A water tank in an incubator has a filler with a screw cap. This part seals between the two.

- The cap's inside is 32 mm in diameter with a flat end. Its thread, 60° with pitch 4 mm, runs up to that end, and the crests stand inward of the 32 mm.
- The filler's neck has a 21 mm bore. Its rim is flat out to 28 mm and chamfered beyond.
- The part must stay in the cap when the cap is off, without glue, yet come out for replacement.
- The cap is tightened by hand, with about 0.6 N m.
- Pressure inside: 0.1 bar at most.
- Water vapour at about 42 °C, ethanol on the outside. It must give nothing off to the cultures' air.
- 1,000 a year.

A plain disc is enough, as the seal has no need of a hole: it covers the neck's whole mouth. It is die-cut from 2 mm silicone sheet, which bears warm vapour and ethanol. Plain sheet gives off siloxanes and residues of its cure, so the order must ask for a platinum-cured grade, post-cured in hot air (usually 4 h at 200 °C), which leaves next to nothing to come off at 42 °C.

The disc is 28.5 mm in diameter. A disc as wide as the cap's 32 mm bore can't lodge behind the thread's crests, as the thread runs up to the flat end and leaves no room there. The crests stand at about 32 - 1.08 x 4 = 27.7 mm, so they would cut 2.2 mm into such a disc's edge and keep it from lying flat. At 28.5 mm the disc still covers the rim's flat, and the crests pinch it by 0.4 mm a side, so it stays in the cap and can still be pried out.

The rim presses on a ring from 21 to 28 mm, 3.5 mm wide. I plan for a squeeze of 0.3 mm, or 15% of the thickness, which closes small marks in the rim without hard turning. At 0.1 bar the vapour lifts the cap with only 0.01 N/mm² x 346 mm² = 3.5 N.

The part in FreeCAD (millimetres):

```python
"""Cap seal."""

import FreeCAD as App
import Part
from FreeCAD import Vector

NECK_D = 32
CAP_SEAL = 2
CAP_SEAL_D = NECK_D - 3.5  # the crests of the cap's thread, at 27.7, pinch it

outer = CAP_SEAL_D
length = CAP_SEAL

ring = Part.makeCylinder(outer / 2, length, Vector(0, 0, 0))

result = ring
Part.show(result)
```
